A lift actuator pushes up the point where four legs meet, and this piece joins them. Positions are from its middle, along the cross axis.

- The actuator's 20 mm rod passes right through the middle. A 12 mm clevis pin crosses it, with its clip hole 39.5 mm from the head.
- The legs turn on bronze bushes with a 19.05 mm bore, 27.5 mm long. Their middles are 85 and 113 mm out on each side.
- The inner legs' bosses begin 72 mm out.
- At each end, an M12 bolt with a 37 mm washer keeps the legs on. Grease comes in through the bolt.

The valve limits the push to 16 kN, and the block must stay elastic then. Five a year, working in mud and rain.

At relief, each side carries 8 kN. Taken wholly at the outer leg, 42 beyond the journal's root, that is 336 N m there and some 500 MPa. The drilled middle sees about half of that. Quenched and tempered 42CrMo4 of this thickness yields at about 650, so I use that.

Those are stresses of whole sections. At a sharp corner in the journal's root a crack could start and drop the load, so the root has a 0.5 radius, which the 0.5 chamfer in the bush's bore clears. A thin skin there may still yield at relief, but the section behind it does not.

The middle stays a 38.1 square. Its flats seat the pin's head and clip, and the width suits the 39.5 to the clip hole. The rod hole is 20.2 and the pin hole 12.1.

Both ends are turned from the same bar, so no weld lies in the load path. A 36 collar runs out to 71 and locates the inner leg. Beyond it, a journal of 18.97, 56 long, carries both bushes with 0.08 of play.

Each end is tapped M12, 22 deep. A 3 mm cross hole lets the grease out, 24 from the end. Alone, that would feed the outer bush only; the inner one, beyond an open gap, would be left almost dry. So each end has a second 3 mm cross hole, 42 from the end and in the middle of the inner bush, and a 5 mm hole drilled on from the tapped one, 44 deep from the end, reaches it. That stops over 10 short of the journal's root, where the section stays whole. There is also a 6 mm hole 12 from the pin's axis.

The model, in CadQuery:

```python
"""Apex block."""

import cadquery as cq

PITCH = {3: 0.5, 4: 0.7, 5: 0.8, 6: 1, 8: 1.25, 10: 1.5, 12: 1.75}  # metric coarse threads
TAP_DRILL = {3: 2.5, 4: 3.3, 5: 4.2, 6: 5, 8: 6.8, 10: 8.5, 12: 10.2}
TUBE = 38.1
HEAVY = 10
REAR_LEG_Y = 80
PIN_D = 19.05
SLEEVE_L = 28
PIN_PLAY = 0.08
GREASE_D = 3
GREASE_DEPTHS = (24, 42)  # from the end: a cross hole for each bush
GREASE_WAY = (5, 44)  # the hole that joins them: diameter, and depth from the end
APEX_HALF = 45
ROD_D = 20
ROD_PIN_D = 12


def tap_drill_depth(size, depth):
    return depth + 3 * PITCH[size]


def blind_thread(mouth, size, depth):
    """A tapped hole, with the tap drill's hole and point under it."""
    core, floor = TAP_DRILL[size] / 2, tap_drill_depth(size, depth)
    return (
        cq.Workplane("XZ", origin=(0, 0, mouth))
        .polyline([
            (0, 0), (size / 2, 0), (size / 2, -depth), (core, -depth),
            (core, -floor), (0, -floor - 0.6 * core),
        ])
        .close()
        .revolve(360, (0, 0), (0, 1))
    )


JOURNAL_D, SHOULDER_D, CORNER_D = PIN_D - PIN_PLAY, 36, 54  # of journal and collar; the last is across the square's corners
APEX_BAR = dict(half=APEX_HALF, shoulder=REAR_LEG_Y + HEAVY / 2 - SLEEVE_L / 2, journal=2 * SLEEVE_L)
TRUNNION_TAP, SPARE_HOLE = 22, (6, 12, 14)  # the second hole in the apex block: diameter, how far under the pin, depth
ROOT_R = 0.5  # at the journal's root; the chamfer in the bush's bore clears it


def trunnion_bar(half, shoulder, journal, rod_depth):
    """Square bar along z, turned down at both ends: the actuator's rod goes in along -y, and the clevis pin along x."""
    r, end = JOURNAL_D / 2, shoulder + journal
    cross_holes = (
        cq.Workplane("YZ")
        .pushPoints([(0, end - depth) for depth in GREASE_DEPTHS])
        .circle(GREASE_D / 2)
        .extrude(PIN_D / 2, both=True)
    )
    turned = (
        cq.Workplane("XZ")
        .lineTo(CORNER_D / 2, 0)
        .lineTo(CORNER_D / 2, half - (CORNER_D - SHOULDER_D) / 2)
        .lineTo(SHOULDER_D / 2, half)
        .lineTo(SHOULDER_D / 2, shoulder)
        .lineTo(r + ROOT_R, shoulder)
        .tangentArcPoint((-ROOT_R, ROOT_R))
        .lineTo(r, end - 0.5)
        .lineTo(r - 0.5, end)
        .lineTo(0, end)
        .close()
        .revolve(360, (0, 0), (0, 1))
        .faces(">Z").workplane().hole(*GREASE_WAY)
        .cut(blind_thread(end, 12, TRUNNION_TAP))
        .cut(cross_holes)
        .mirror("XY", union=True)
    )
    rod_hole = cq.Workplane("XZ", origin=(0, TUBE / 2, 0)).circle((ROD_D + 0.2) / 2).extrude(rod_depth)
    pin_hole = cq.Workplane("YZ").circle((ROD_PIN_D + 0.1) / 2).extrude(TUBE / 2, both=True)
    return turned.intersect(cq.Workplane().box(TUBE, TUBE, 2 * end)).cut(rod_hole).cut(pin_hole)


spare_hole = (
    cq.Workplane("YZ", origin=(TUBE / 2, SPARE_HOLE[1], 0))
    .circle(SPARE_HOLE[0] / 2)
    .extrude(-SPARE_HOLE[2])
)

result = trunnion_bar(**APEX_BAR, rod_depth=TUBE).cut(spare_hole)
```
